- Closes the slide-in battery case of a small drone for good.
- Datum: the tray's rim at its front end, on the middle line; y to the rear.
- Tray: 33.5 mm wide. Its back is an arc of 54 mm radius about y = 27. A gap about 16 mm wide in its back wall frees a latch, which must stop 4.5 mm below the rim when a thumb lifts it.
- Drone: a tunnel 34 mm wide, its ceiling 7.6 mm above the rim, with top corners bevelled by 1.8 mm. Its mouth is an arc of 49 mm radius about the same centre, so the case stands out by 5 mm for finger and thumb.
- Cell: 30 mm wide, its top 5.2 mm above the rim; it may swell by 1 mm.
- Circuit board at the front, on ledges in the tray. It reaches from 1.3 to 14.3 mm behind the datum, its top 2.9 mm below the rim. A plug's socket, 10 mm wide and 3.6 high, stands on it in the middle of its front edge. The board must not lift when the plug pushes.
- 200,000 a year.

Nobody should open a lithium pack, so the lid is welded on by ultrasound. ABS welds well to a tray of the same plastic. But a flat rim welds poorly, so the lid's rim has a pointed ridge 0.25 mm high and 0.5 mm wide along its middle, wherever it meets the tray's; this melts and makes the weld. The ridge stops at the tray's gap for the latch and at the notches for the plug's blades, the charging socket and the charge lamps, where it would stay whole and stand in the way. The melt spreads over the 1.1 mm rim to a film of 0.06 mm at most. The lid may sit that much higher, which the 0.2 mm under the tunnel's ceiling can spare.

The lid rises 7.4 mm above the rim and slides 0.2 mm under the tunnel's ceiling. With a 1.1 mm top it leaves the cell 1.1 mm to swell. Its top corners are bevelled by 1.8 mm like the tunnel's. The tray has no such bevels, so the pack won't enter upside down.

Inside, small ribs reach 1.2 mm below the rim and locate the lid for welding. Others come down to 0.05 mm above the circuit board, or above the plug's socket on it, and hold it in place, so it needs no screws. The weld's film can widen that gap to 0.11 mm at most.

At the back a tongue fills the tray's gap down to 4.5 mm below the rim. There it stops the latch before a strong thumb can overbend it.

On each side of the end that stands out, two ribs 1 mm high give a grip.

The part in FreeCAD (millimetres):

```python
"""Battery lid. The origin is the centre of the back's arc, 27 mm behind the brief's datum and 14.9 mm below it."""

import math
import FreeCAD as App
import Part
from FreeCAD import Vector

THIN = 1.1
DRAFT, FINE_DRAFT, SHUT_OFF = 1, 0.6, 3  # degrees: on walls, on fits, and where the halves of a mould meet
SMALL_BOARD_T = 0.8
PACK_X, PACK_Y, PACK_Z, PACK_SPLIT_Z, PACK_R, PACK_BEVEL = 16.75, -27, (8, 22.3), 14.9, 54, 1.8
GRIP_Y, GRIP_H, GRIP_TOP_Z = (47.6, 50), 1, 18
PACK_BOARD = (15.45, -4.9, 8.1)
PACK_BOARD_AT = (0, -20.8, 11.2)
BOARD_CLAMPS = [(-10, 1), (10.5, 1), (-1.5, -1), (9, -1)]
SOCKET_BODY = (6.1, 3.6)
LATCH_W = 14
LATCH_STOP_Z = 10.4
CONTACT_X, CONTACT_BODY = 2.5, (10, 3, 5)
CHARGE_LAMPS_Y = 6.2
RIDGE_W, RIDGE_H, RIDGE_LEAN = 0.5, 0.25, 43  # the lean, in degrees, leaves a tip 0.03 wide
SIDES = (1, -1)


def slope(degrees):
    return math.tan(math.radians(degrees))


def rect(x0, x1, y0, y1, r=0):
    return (min(x0, x1), max(x0, x1), min(y0, y1), max(y0, y1), r)


def outline(plan, inset=0, z=0):
    """A closed wire around a rectangle with corners of radius r, anticlockwise, moved inward by inset."""
    x0, x1, y0, y1, r = plan
    x0, x1, y0, y1 = x0 + inset, x1 - inset, y0 + inset, y1 - inset
    if not r:
        return Part.makePolygon([Vector(x0, y0, z), Vector(x1, y0, z), Vector(x1, y1, z), Vector(x0, y1, z), Vector(x0, y0, z)])
    r -= inset
    m = r * (1 - math.sqrt(0.5))
    corners = [
        (Vector(x0, y0 + r, z), Vector(x0 + m, y0 + m, z), Vector(x0 + r, y0, z)),
        (Vector(x1 - r, y0, z), Vector(x1 - m, y0 + m, z), Vector(x1, y0 + r, z)),
        (Vector(x1, y1 - r, z), Vector(x1 - m, y1 - m, z), Vector(x1 - r, y1, z)),
        (Vector(x0 + r, y1, z), Vector(x0 + m, y1 - m, z), Vector(x0, y1 - r, z)),
    ]
    edges = []
    for before, (start, middle, end) in zip(corners[-1:] + corners, corners):
        edges.append(Part.LineSegment(before[2], start).toShape())
        edges.append(Part.Arc(start, middle, end).toShape())
    return Part.Wire(edges)


def drawn(plan, z0, z1, lean=DRAFT, inset=0):
    """A drafted extrusion: the outline holds at z0 and narrows by lean toward z1."""
    return Part.makeLoft([outline(plan, inset, z0), outline(plan, inset + abs(z1 - z0) * slope(lean), z1)], True, True)


def pair(solid):
    return [solid, solid.mirror(Vector(0, 0, 0), Vector(1, 0, 0))]


def past_tail(z0, z1, r, lean):
    """All that lies behind the tail's arc, which has radius r at z0."""
    h = abs(z1 - z0)
    arc = Part.makeCone(r, r - h * slope(lean), h, Vector(0, 0, z0), Vector(0, 0, math.copysign(1, z1 - z0)))
    return Part.makeBox(80, 34, h, Vector(-40, 36, min(z0, z1))).cut(arc)


def pack_body(way, inset=0):
    """The lid (1) or tray (-1) of the battery, or with an inset the room in it."""
    z = PACK_Z[way > 0] - way * inset
    body = drawn(rect(-PACK_X, PACK_X, PACK_Y, 60, 2), PACK_SPLIT_Z, z, DRAFT, inset)
    body = body.cut(past_tail(PACK_SPLIT_Z, z, PACK_R - inset, DRAFT))
    for s in SIDES if way > 0 else ():
        normal = Vector(s, 0, 1).normalize()
        bevel = Part.makeBox(40, 200, 20, Vector(-20, -100, 0))
        bevel.Placement = App.Placement(
            Vector(s * (PACK_X - PACK_BEVEL), 0, PACK_Z[1] - 0.1) - normal * inset,
            App.Rotation(Vector(0, 1, 0), s * 45))
        body = body.cut(bevel)
    return body


def pack_grips(z):
    """Ribs for finger and thumb on both sides of the end that stands out of the craft."""
    return [solid for y in GRIP_Y for solid in pair(drawn(rect(PACK_X - 0.7, PACK_X + GRIP_H, y - 0.6, y + 0.6, 0.5), PACK_SPLIT_Z, z, FINE_DRAFT))]


def board_clamp(x, edge, out):
    """The plan of a ledge or a rib that laps the battery board's rear (1) or front (-1) edge, and runs on so far past it."""
    y = PACK_BOARD_AT[1] + PACK_BOARD[1 + (edge > 0)]
    return rect(x - 0.5, x + 0.5, y - edge * 1.2, y + edge * out)


def weld_ridge():
    """The ridge along the middle of the rim. It stops at the tray's gaps for the latch, the plug's blades, the charging socket and the charge lamps."""
    y, tip = PACK_BOARD_AT[1], PACK_SPLIT_Z - RIDGE_H

    def within(inset, lean):
        body = drawn(rect(-PACK_X, PACK_X, PACK_Y, 60, 2), PACK_SPLIT_Z, tip, lean, inset)
        return body.cut(past_tail(PACK_SPLIT_Z, tip, PACK_R - inset, lean))

    gaps = [(-LATCH_W / 2 - 1.5, LATCH_W / 2 + 1.5, 45, 60),
            *((s * CONTACT_X - 1.1, s * CONTACT_X + 1.1, PACK_Y - 1, PACK_Y + 2) for s in SIDES),
            *((PACK_X - 2, PACK_X + 1, y + at - half, y + at + half) for at, half in ((0, 4.4), (CHARGE_LAMPS_Y, 0.8)))]
    ridge = within((THIN - RIDGE_W) / 2, RIDGE_LEAN).cut(within((THIN + RIDGE_W) / 2, -RIDGE_LEAN))
    for x0, x1, y0, y1 in gaps:
        ridge = ridge.cut(Part.makeBox(x1 - x0, y1 - y0, RIDGE_H + 2, Vector(x0, y0, tip - 1)))
    return ridge.Solids


board_top = PACK_BOARD_AT[2] + SMALL_BOARD_T
lid = pack_body(1).multiFuse(pack_grips(GRIP_TOP_Z)).removeSplitter()
lid = lid.cut(pack_body(1, THIN))
lid = lid.multiFuse(weld_ridge()).removeSplitter()  # it melts in ultrasonic welding

# The tongue fills the tray's notch down to where the latch's travel ends
tongue_h = PACK_SPLIT_Z - LATCH_STOP_Z
wall = Part.makeCone(PACK_R - 0.05, PACK_R, tongue_h, Vector(0, 0, LATCH_STOP_Z))
wall = wall.cut(Part.makeCone(PACK_R - THIN + 0.05, PACK_R - THIN, tongue_h, Vector(0, 0, LATCH_STOP_Z)))
tongue = wall.common(drawn(rect(-LATCH_W / 2 - 1.25, LATCH_W / 2 + 1.25, 45, 60), PACK_SPLIT_Z, LATCH_STOP_Z, SHUT_OFF))
lid = lid.fuse(tongue).removeSplitter()

# Ribs reach into the tray and locate the lid for ultrasonic welding
reach = pack_body(1, THIN / 2).fuse(pack_body(-1, THIN + 0.05)).removeSplitter()
ribs = [rect(10, 11, PACK_R - 3.6, PACK_R), rect(PACK_X - 2.3, PACK_X, GRIP_Y[0] + 0.4, GRIP_Y[0] + 1.4)]
lid = lid.multiFuse([solid.common(reach) for rib in ribs for solid in pair(drawn(rib, PACK_SPLIT_Z - 1.2, PACK_Z[1], -FINE_DRAFT))]).removeSplitter()

# More ribs hold the board down over its ledges, one of them by the socket
for x, edge in BOARD_CLAMPS:
    foot = board_top + 0.05 + SOCKET_BODY[1] * (abs(x) < CONTACT_BODY[0] / 2)
    clamp = drawn(board_clamp(x, edge, 0 if edge > 0 else 1), foot, PACK_Z[1], -FINE_DRAFT)
    lid = lid.fuse(clamp.common(reach)).removeSplitter()

result = lid
Part.show(result)
```
